Positions (x, y) in mm are from the elbow axis of a robot's outer arm.
- Carries the near ends of two steel motor plates, 44 mm above the arm's cast aluminium deck, and leads the motors' heat into it, about 20 W together.
- Plate screws, M4: (59, 22), (59, 36) and (42, 18).
- Threads in the deck, M4 x 9 deep: (46, 2) and (48, 31).
- Keep clear of: the elbow motor, up to x = 20; a pulley and brake of 19 mm radius round (92, 22), with an ear of 4 mm radius at (71, 34); a pulley of 9.3 mm radius round (50, −24); a nut of 4 mm radius at (66, −8).
- The plates must lie flat on it.
- 40 a year.

Heat decides this part. Three steel pillars, 7 mm across flats, offer only 127 mm² of section: over 44 mm that is about 7 K/W, or 140 K at 20 W. A solid block of 6061-T6 with some 2,000 mm² gives 0.13 K/W, under 3 K.

So the plan fills the space between the motor, pulleys and brake, and stays 2 mm from the brake's ear. A slanted corner passes the nut. All corners have a 5.5 mm radius, which lets a 10 mm cutter run round the full height.

Two M4 x 35 screws hold it down. Their heads sit 16 mm deep in 8 mm counterbores, below the plates, and 7 mm of thread reaches the deck. Three M4 threads in the top take the plates.

The block is milled and tumbled but left uncoated, and both faces get heat paste.

CAD program (CadQuery, mm):

```python
"""Motor pedestal."""

import cadquery as cq

PITCH = {3: 0.5, 4: 0.7, 5: 0.8, 6: 1.0, 8: 1.25, 10: 1.0, 12: 1.0, 16: 1.5, 22: 1.5, 32: 1.5}
TAP_DRILL = {3: 2.5, 4: 3.3, 5: 4.2, 6: 5.0, 8: 6.8, 10: 9.0}
CLEAR = {3: 3.4, 4: 4.5, 5: 5.5, 6: 6.6, 8: 9.0}

LIFT_SEATS, ROLL_SEATS = [(59, 22), (59, 36)], [(42, 18)]
PEDESTAL_PLAN = [(24, -32), (36, -32), (36, -9), (56, -9), (65, 5), (65, 42), (40, 42), (24, 12)]  # leads both motors' heat into the casting
PEDESTAL_SCREWS, PEDESTAL_HEADS = [(46, 2), (48, 31)], 16
PILLAR = 44


def tapped(m, thread):
    """Drilled and tapped hole, down from the origin; threads are plain, at their major diameter."""
    d, depth = TAP_DRILL[m], thread + 3 * PITCH[m]
    return (
        cq.Workplane("XZ")
        .polyline([(0, 0), (m / 2, 0), (m / 2, -thread), (d / 2, -thread), (d / 2, -depth), (0, -depth - 0.3 * d)])
        .close()
        .revolve(360, (0, 0), (0, 1))
    )


result = (
    cq.Workplane("XY")
    .polyline(PEDESTAL_PLAN)
    .close()
    .extrude(PILLAR)
    .edges("|Z")
    .fillet(5.5)
    .faces(">Z")
    .workplane(origin=(0, 0, PILLAR))
    .pushPoints(PEDESTAL_SCREWS)
    .cboreHole(CLEAR[4], 8, PEDESTAL_HEADS)
)

seat_hole = tapped(4, 9)
for x, y in LIFT_SEATS + ROLL_SEATS:
    result = result.cut(seat_hole.translate((x, y, PILLAR)))
```
